- A hydraulic cylinder moves a forklift's forks sideways. This part anchors its fixed end to the carriage.
- Datum: the anchor pin's axis, which points fore and aft.
- Carriage: two flat bars across the truck, with their rear faces in one plane. The upper one begins 65 mm above the axis and is 120 high; the lower one begins 65 below and is 100 high. Both end 25 outboard of the axis.
- Cylinder: lies between the bars; its eye takes a 25 mm pin and is centred 18 ahead of that plane. Its barrel, 53 in diameter, begins 27 inboard of the axis and stands 8.5 behind the plane.
- Side shifter: carries the forks and slides 200 each way along the bars. Behind the plane, its hanger reaches down to 140 above the axis, and its hooks reach up to 150 below.
- Force: 45 mm bore at 180 bar, 28.6 kN along the bars when it pushes, less when it pulls.
- Room behind the plane: 60.
- Quantity: 200 a year.

The cylinder fills the gap between the bars, so the lug goes behind them and bridges both. Held at two ends, it bends far less than an arm from one bar.

It is an S355 bar, 50 x 35 mm, sawn 270 long. It overlaps the upper bar by 68 mm and the lower by 72, for the welds. That leaves 7 mm under the shifter's hanger and 13 over its hooks; the barrel begins 2 mm from the lug's side. Over the 130 mm gap, taken as simply supported, 28.6 kN gives 0.93 kN m. Across the pin's hole that is 73 MPa. The eye stands ahead of the lug and adds twist, about 35 MPa.

The pin is pressed in and held on one side only, so 35 mm of thickness gives it a long seat. The hole is drilled and reamed to 25 mm, with 12.5 mm of metal on either side.

The model, in build123d:

```python
"""Cylinder lug, drawn where it stands on the truck: x to the right, y forward, z up, from the floor under the front axle.

The pin's axis is at x = -385, z = 315, and the bars' rear faces are at y = 300.
"""

import math
from build123d import *

CUT = Mode.SUBTRACT


def sin(angle):
    return math.sin(math.radians(angle))


def tan(angle):
    return math.tan(math.radians(angle))


def track(corners, closed=False):
    """Lines and tangent arcs through corners (u, v) or (u, v, radius)."""
    points, nodes = [Vector(c[0], c[1]) for c in corners], []
    for k, corner in enumerate(corners):
        here = points[k]
        if len(corner) < 3 or not corner[2]:
            nodes.append((here, None, here))
            continue
        back, on = (points[k - 1] - here).normalized(), (points[(k + 1) % len(points)] - here).normalized()
        half = back.get_angle(on) / 2
        reach = corner[2] / tan(half)
        nodes.append((here + back * reach, here + (back + on).normalized() * corner[2] * (1 / sin(half) - 1), here + on * reach))
    edges = []
    for k, (start, middle, end) in enumerate(nodes):
        if middle is not None:
            edges.append(Edge.make_three_point_arc(start, middle, end))
        following = nodes[(k + 1) % len(nodes)][0]
        if (closed or k + 1 < len(nodes)) and (following - end).length > 1e-4:
            edges.append(Edge.make_line(end, following))
    return edges


def outline(corners, on=Plane.XY):
    """A sketch from corners (u, v) or (u, v, radius), facing the way its plane does."""
    face = Face(Wire(track(corners, closed=True)))
    return on * (face if face.normal_at().Z > 0 else -face)


def oblong(u0, u1, v0, v1, radius=0):
    return [(u0, v0, radius), (u1, v0, radius), (u1, v1, radius), (u0, v1, radius)]


def block(x0, x1, y0, y1, z0, z1, radius=0, mode=Mode.ADD):
    """A box, with its upright edges rounded."""
    extrude(outline(oblong(x0, x1, y0, y1, radius), Plane.XY.offset(z0)), z1 - z0, mode=mode)


def holes(diameter, places, depth=None, on=Plane.XY):
    """Holes at (u, v) of a plane: through all, or that deep under the plane."""
    with Locations(*[(on * Pos(u, v)) for u, v in places]):
        Cylinder(diameter / 2, depth or 4000, align=(Align.CENTER, Align.CENTER, Align.MAX if depth else Align.CENTER), mode=CUT)


CARRIAGE_BACK = 300
SHIFT_Z = 315
SHIFT_FOOT = -385
SHIFT_LUG_W = 50
SHIFT_LUG_T = 35
SHIFT_PIN_D = 25
CARRIAGE_SEAM = (178, 448)

with BuildPart() as bar:
    block(SHIFT_FOOT - SHIFT_LUG_W / 2, SHIFT_FOOT + SHIFT_LUG_W / 2, CARRIAGE_BACK - SHIFT_LUG_T, CARRIAGE_BACK, *CARRIAGE_SEAM)
    holes(SHIFT_PIN_D, [(SHIFT_FOOT, SHIFT_Z)], on=Plane.XZ)

result = bar.part
```
